This part holds a bought vacuum gauge in the front panel of a bench pump, working from behind the panel.

Depths count from the panel's front face, on the gauge's axis.

- The panel is 1.2 mm thick with a 40.5 mm hole. The gauge's 46 mm bezel rests on its front.
- The gauge's case is 40 mm across and ends at 20 mm. Two M3 studs, 28 mm apart, stand out 7 mm further.
- Between the studs, an 11 mm square block runs from 20 to 25 mm and leads to the pipe thread.
- The bezel must be drawn tight against the panel, whatever the small differences in case length.
- The gauge weighs 54 g and must not rattle when the pump is carried. A pull of 30 N at each stud is ample.
- It works inside the case, in room air that can be damp.
- 3,000 a year.

To pull the bezel tight, the clamp must push on the panel and not on the gauge. It is a U of 1.2 mm DC01 steel. The two legs bear on the panel's back, and nuts on the gauge's studs press on the web. The legs are 20.5 mm long, which leaves the web 0.5 mm clear of the case. If the web touched first, the nuts would tighten and the bezel stay loose.

The legs stand 42.6 mm apart inside. That clears the 40 mm case by 1.3 mm a side and lands them 1 mm outside the panel's hole.

The web has 3.4 mm holes for the studs and an 11.5 mm square opening for the gauge's block. The opening makes the middle the weakest section. At 30 N a nut it sees 30 x 7.9 / (12.5 x 1.2² / 6) = 79 MPa, against a yield of at least 140.

It is laser-cut, bent twice with an inside radius of one thickness, and zinc-plated.

CAD program (FreeCAD, mm):

```python
"""Gauge clamp. Its legs bear on the panel; the web stands clear of the gauge, so the nuts pull the bezel tight.

z = 0 is the web's outer face, 21.7 mm behind the panel's front face; Z points to the front, along the gauge's axis.
"""

import FreeCAD as App
import Part
from FreeCAD import Vector

CLEAR_M3 = 3.4
SHEET = 1.2
BEND_R = 1.2
GAUGE_STUDS = 28
GAUGE_SQUARE = 11
CLAMP_SPAN, CLAMP_W, CLAMP_H = 45, 24, 20.5


def box(x, y, z, base=0):
    """A box centred on the Z axis, standing at height base."""
    return Part.makeBox(x, y, z, Vector(-x / 2, -y / 2, base))


def bend_edges(shape, z):
    """The two edges along Y at height z."""
    return [e for e in shape.Edges
            if abs(e.CenterOfMass.z - z) < 1e-4 and abs(e.CenterOfMass.x) > CLAMP_SPAN / 4]


clamp = box(CLAMP_SPAN, CLAMP_W, CLAMP_H)
clamp = clamp.cut(box(CLAMP_SPAN - 2 * SHEET, CLAMP_W, CLAMP_H, SHEET))
clamp = clamp.makeFillet(BEND_R + SHEET, bend_edges(clamp, 0))
clamp = clamp.makeFillet(BEND_R, bend_edges(clamp, SHEET))

clamp = clamp.cut(box(GAUGE_SQUARE + 0.5, GAUGE_SQUARE + 0.5, SHEET))
for x in (-GAUGE_STUDS / 2, GAUGE_STUDS / 2):
    clamp = clamp.cut(Part.makeCylinder(CLEAR_M3 / 2, 3 * SHEET, Vector(x, 0, -SHEET)))

result = clamp
Part.show(result)
```
